The cook turns a handwheel to raise a loaded grate, and holds it by this part.

- It turns freely on a 10 mm stainless steel spindle that stands square on the rim of the wheel. Datum: the face of the rim.
- The spindle's head, 14 mm in diameter, begins 52.6 mm from the datum and keeps the part on.
- The rim is 16 mm round rod, and fingers must not rub on it.
- The hand pushes with about 71 N, across the spindle.
- It is used bare-handed, outdoors, beside a fire, without oil.
- It is what guests see the cook hold, on a premium product.
- Yearly need: 300.

Stainless steel running dry on the stainless spindle would gall. I turn the knob from aluminium 6061-T6 bar, which is also light on the rim and polishes well.

The bore is 10.2 mm, for free running. The length is 52 mm, so 0.6 mm of end play is left under the spindle's head. At 71 N the pressure in the bore is only about 0.14 MPa.

The shape keeps the hand away from the rim. A 15 mm neck stands for the first 14 mm, then the body flares in a hollow curve of 46 mm radius to 30 mm in diameter, and on to 32 mm near the outer end. The fingers lie in the hollow, and the wide end stops them from slipping off. A 9 mm radius rounds the end into the palm, down to a flat as wide as the spindle's head.

CAD program (CadQuery, mm):

```python
"""Knob."""

import cadquery as cq

KNOB_L = 52
KNOB_D = 32
KNOB_NECK = 15
SPINDLE_D = 10

profile = (
    cq.Workplane("XZ")
    .moveTo(SPINDLE_D / 2 + 0.1, 0)
    .lineTo(KNOB_NECK / 2, 0)
    .lineTo(KNOB_NECK / 2, -14)
    .radiusArc((KNOB_D / 2 - 1, -39), -46)
    .radiusArc((KNOB_D / 2, -43), 9)
    .radiusArc((KNOB_D / 2 - 9, -KNOB_L), 9)
    .lineTo(SPINDLE_D / 2 + 0.1, -KNOB_L)
    .close()
)

result = profile.revolve(360, (0, 0, 0), (0, 1, 0))
```
